This gear turns the drive nut in a hand-held cartridge gun, where every gram counts. It meshes with an idler of 18 teeth, module 1.25, 20 degrees, 6.5 mm wide, whose axis is 33.75 mm away, and must turn at half the idler's speed. The nut offers a hexagon 14.95 mm across flats and 3 mm long. Measured back from the hexagon's front end, which lies level with the idler's front face, a collar 23 mm across follows at 3 mm and a bearing washer 27.8 mm across at 5.5 mm. In front is a fixed bush flange, 22 mm across. The housing leaves a radius of 25.5 mm. Torque reaches 5 Nm in a stall. At the return stop, the collar presses the gear on the flange with 3 kN. Everything runs in grease. 20,000 a year.

Half speed and the centre distance fix 36 teeth on a 45 mm pitch circle, 47.5 mm over the tips. At 5 Nm the teeth carry 222 N, which gives about 70 MPa at their roots over the full 6.5 mm width.

Only the rim needs that width. The web is 3 mm thick, to match the hexagon. A recess 36 mm across behind it makes room for the collar and for the bearing washer, with 4 mm to spare all round.

Twelve 5 mm holes in the web take off a further 5 g or so. They start 12 mm from the axis, just outside the collar's 11.5 mm radius, so the part of the web that is squeezed at the return stop stays solid.

It is turned and recessed from 42CrMo4 bar, drilled, broached to a hexagon of 15 mm and hobbed. The teeth are cut 0.06 mm thin at the pitch circle; the idler's are cut alike, which gives the pair 0.12 mm of backlash.

The part in FreeCAD (millimetres):

```python
"""Wheel. Turns the drive nut by its hexagon; the nut's collar lies in its recess"""

import FreeCAD as App
import Part
from FreeCAD import Vector
from math import acos, cos, pi, radians, sin, tan

MODULE = 1.25
WHEEL_TEETH = 36
BACKLASH = 0.12
GEAR_W = 6.5
WHEEL_AF, WHEEL_WEB, WHEEL_RECESS = 15, 3, 36
WHEEL_HOLES, WHEEL_HOLE_D, WHEEL_HOLE_R = 12, 5, 14.5


def polar(r, angle):
    return Vector(r * cos(angle), r * sin(angle), 0)


def gear_outline(teeth):
    """Involute teeth of 20 degrees; one points along +X."""
    pitch = MODULE * teeth / 2
    base, root, tip = pitch * cos(radians(20)), pitch - 1.25 * MODULE, pitch + MODULE

    def flank(r, side, turn):
        pressure = acos(min(base / r, 1))
        half = (pi * MODULE - BACKLASH) / (4 * pitch) + tan(radians(20)) - radians(20) - tan(pressure) + pressure
        return polar(r, turn + side * half)

    def spline(points):
        curve = Part.BSplineCurve()
        curve.interpolate(points)
        return curve

    radii = [base + (tip - base) * t for t in (0, 0.15, 0.4, 0.7, 1)]
    step = 2 * pi / teeth
    outline = []
    for k in range(teeth):
        turn = k * step
        outline += [
            Part.LineSegment(flank(root, -1, turn), flank(base, -1, turn)),
            spline([flank(r, -1, turn) for r in radii]),
            Part.Arc(flank(tip, -1, turn), polar(tip, turn), flank(tip, 1, turn)),
            spline([flank(r, 1, turn) for r in radii[::-1]]),
            Part.LineSegment(flank(base, 1, turn), flank(root, 1, turn)),
            Part.Arc(flank(root, 1, turn), polar(root, turn + step / 2), flank(root, -1, turn + step)),
        ]
    return Part.Wire([curve.toShape() for curve in outline])


recess = Part.makeCylinder(WHEEL_RECESS / 2, GEAR_W - WHEEL_WEB, Vector(0, 0, WHEEL_WEB))
floor_edges = [e for e in recess.Edges if e.CenterOfMass.z < WHEEL_WEB + 0.1]
recess = recess.makeFillet(0.4, floor_edges)

corners = [polar(WHEEL_AF / cos(pi / 6) / 2, k * pi / 3) for k in range(6)]
hexagon = Part.Face(Part.makePolygon(corners + corners[:1]))
openings = [hexagon.extrude(Vector(0, 0, WHEEL_WEB))]
for k in range(WHEEL_HOLES):
    center = polar(WHEEL_HOLE_R, k * 2 * pi / WHEEL_HOLES)
    openings.append(Part.makeCylinder(WHEEL_HOLE_D / 2, WHEEL_WEB, center))

wheel = Part.Face(gear_outline(WHEEL_TEETH)).extrude(Vector(0, 0, GEAR_W)).cut(recess)
wheel = wheel.cut(openings)

result = wheel
Part.show(result)
```
